- Job: hold the front bearing of a walking robot's hip roll axis under the pelvis. A drive carries the axis about 150 mm further back.
- Datum: roll axis along Y (back positive) through the hip centre; Z up.
- Bearing 6903 (17 × 30 × 7), front face at y = −78. The inner ring sits on the leg's trunnion, whose 21 mm collar reaches it from behind.
- Pelvis: flat underside at z = 70, with holes for two M5 screws from above at x = ±12, y = −67, and for two 4 mm dowels at x = 0, y = −73 and −63.
- The leg's swinging post has its front face at y = −64 and reaches 18 mm from the axis.
- Room: no further forward than y = −84; above z = 45, no further back than y = −55.
- Worst load at the bearing: 1.6 kN vertical, 0.44 kN sideways.
- Outdoors, dry, dusty.
- 400 a year.

The bearing has to stay in line with a drive 150 mm behind it, so seat, top face and dowel holes belong in one stiff piece. I mill it from 7075-T6.

The plate is 12 mm thick, from y = −78 to −66, which leaves 2 mm to the swinging post. It is 40 mm wide and rounded about the axis, with 5 mm of metal beside the bearing. The seat is 7 mm deep from the front. Behind it a 5 mm lip with a 26 mm bore stops the outer ring and clears the 21 mm collar.

At the top the piece thickens to 19 mm, to take the M5 threads (11.5 mm deep) and the dowels. Two pockets, 4 mm deep, lighten the front. Across them, 0.44 kN at 54 mm bends the plate to 9 MPa, and 1.6 kN, 3.5 mm ahead of the section's middle, adds 15 MPa, which is little for this alloy.

The part in build123d (millimetres):

```python
"""Trunnion bracket. Holds the bright bearing in front of the hip."""

import math
from build123d import *

KEEN = 0.01
LEAD = 0.5
PITCH = {2: 0.4, 2.5: 0.45, 3: 0.5, 4: 0.7, 5: 0.8, 6: 1.0, 8: 1.25}
BEARINGS = {"686": (6, 13, 5), "6801": (12, 21, 5), "6804": (20, 32, 7), "6805": (25, 37, 7),
            "6903": (17, 30, 7), "NJ204": (20, 47, 14)}
PELVIS_Z = 70
BRACKET_FRONT = -78
BRACKET_T = 12
BRACKET_R = 20
FRONT_SCREWS = [(x, -67) for x in (-12, 12)]
FRONT_DOWELS = [(0, -73), (0, -63)]
DOWEL_IN = 5
Y = Vector(0, 1, 0)
Z = Vector(0, 0, 1)
CUT = Mode.SUBTRACT


def front(y):
    """Sketch in (x, z); extrudes toward -Y."""
    return Plane.XZ.offset(-y)


def aim(origin, z_dir, y_dir=None):
    """A place whose own Z and Y point the given ways."""
    y_dir = y_dir or (Y if abs(z_dir.Z) > 0.9 else Z)
    return Location(Plane(origin, x_dir=y_dir.cross(z_dir), z_dir=z_dir))


def spots(way, at, points=((0, 0),)):
    """Places on the face that looks along an axis, at that coordinate; points are the other two coordinates."""
    return [aim((at, u, v) if way.X else (u, at, v) if way.Y else (u, v, at), way) for u, v in points]


def box(x, y, z, mode=Mode.ADD):
    """A block between two values on each axis."""
    with Locations([(sum(x) / 2, sum(y) / 2, sum(z) / 2)]):
        Box(*(abs(b - a) for a, b in (x, y, z)), mode=mode)


def wrap(*wheels):
    """The outline of a belt laid anticlockwise round (u, v, radius); a negative radius is a hollow."""
    runs = []
    for (u0, v0, r0), (u1, v1, r1) in zip(wheels, wheels[1:] + wheels[:1]):
        runs.append(math.atan2(v1 - v0, u1 - u0) - math.pi / 2 - math.asin((r1 - r0) / math.hypot(u1 - u0, v1 - v0)))
    arcs = []
    for (u, v, r), a, b in zip(wheels, runs[-1:] + runs[:-1], runs):
        sweep = (b - a) % math.tau if r >= 0 else -((a - b) % math.tau)
        arcs.append([Vector(u + r * math.cos(t), v + r * math.sin(t)) for t in (a, a + sweep / 2, a + sweep)])
    join_arcs(arcs)


def join_arcs(arcs):
    edges = []
    for (start, middle, end), following in zip(arcs, arcs[1:] + arcs[:1]):
        if (end - start).length > 1e-6:
            edges.append(Edge.make_three_point_arc(start, middle, end))
        if (following[0] - end).length > 1e-6:
            edges.append(Edge.make_line(end, following[0]))
    add(Face(Wire(edges)))


def chamfered(profile):
    """A lathe profile of (radius, z) with its chamfers worked in; a third number chamfers its corner."""
    points = []
    for before, corner, after in zip(profile[-1:] + profile[:-1], profile, profile[1:] + profile[:1]):
        for other in (before, after) if len(corner) > 2 else (corner,):
            step = corner[2] / math.dist(corner[:2], other[:2]) if other is not corner else 0
            points.append(tuple(c + (o - c) * step for c, o in zip(corner[:2], other[:2])))
    return points


def turned(profile, places=(Location(),), mode=Mode.ADD):
    """Revolves a lathe profile about the Z axis of each place."""
    section = Face(Wire.make_polygon([(r, 0, z) for r, z in chamfered(profile)]))
    solid = revolve(section, Axis.Z, mode=Mode.PRIVATE)
    with Locations(*places):
        add(solid, mode=mode)


def bores(places, d, depth, lead=0):
    mouth = [(d / 2 + lead, 0), (d / 2, -lead)] if lead else [(d / 2, 0)]
    turned([(0, 0), *mouth, (d / 2, -depth), (0, -depth)], places, CUT)


def taps(places, m, depth):
    """Blind tapped holes, drilled two pitches deeper than the thread."""
    core, end = (m - PITCH[m]) / 2, -depth - 2 * PITCH[m]
    turned([(0, 0), (m / 2, 0), (m / 2, -depth), (core, -depth), (core, end), (0, end)], places, CUT)


def seat_of(number):
    """The N7 bore that takes a bearing's outer ring, and its depth."""
    return BEARINGS[number][1] - KEEN, BEARINGS[number][2]


back = BRACKET_FRONT + BRACKET_T
seat, width = seat_of("6903")
with BuildPart() as bracket:
    with BuildSketch(front(back)):
        wrap((0, 0, BRACKET_R), (BRACKET_R, PELVIS_Z, 0), (-BRACKET_R, PELVIS_Z, 0))
    extrude(amount=BRACKET_T)
    box((-BRACKET_R, BRACKET_R), (back, back + 7), (PELVIS_Z - 16, PELVIS_Z))
    with BuildSketch(front(BRACKET_FRONT + 4)), Locations((-9, 42), (9, 42)):
        RectangleRounded(12, 40, 4.5)
    extrude(amount=4, mode=CUT)
    bores(spots(-Y, BRACKET_FRONT), seat, width, LEAD)
    bores(spots(-Y, BRACKET_FRONT), round(seat) - 4, BRACKET_T)
    taps(spots(Z, PELVIS_Z, FRONT_SCREWS), 5, 11.5)
    bores(spots(Z, PELVIS_Z, FRONT_DOWELS), 4, DOWEL_IN + 1)

result = bracket.part
```
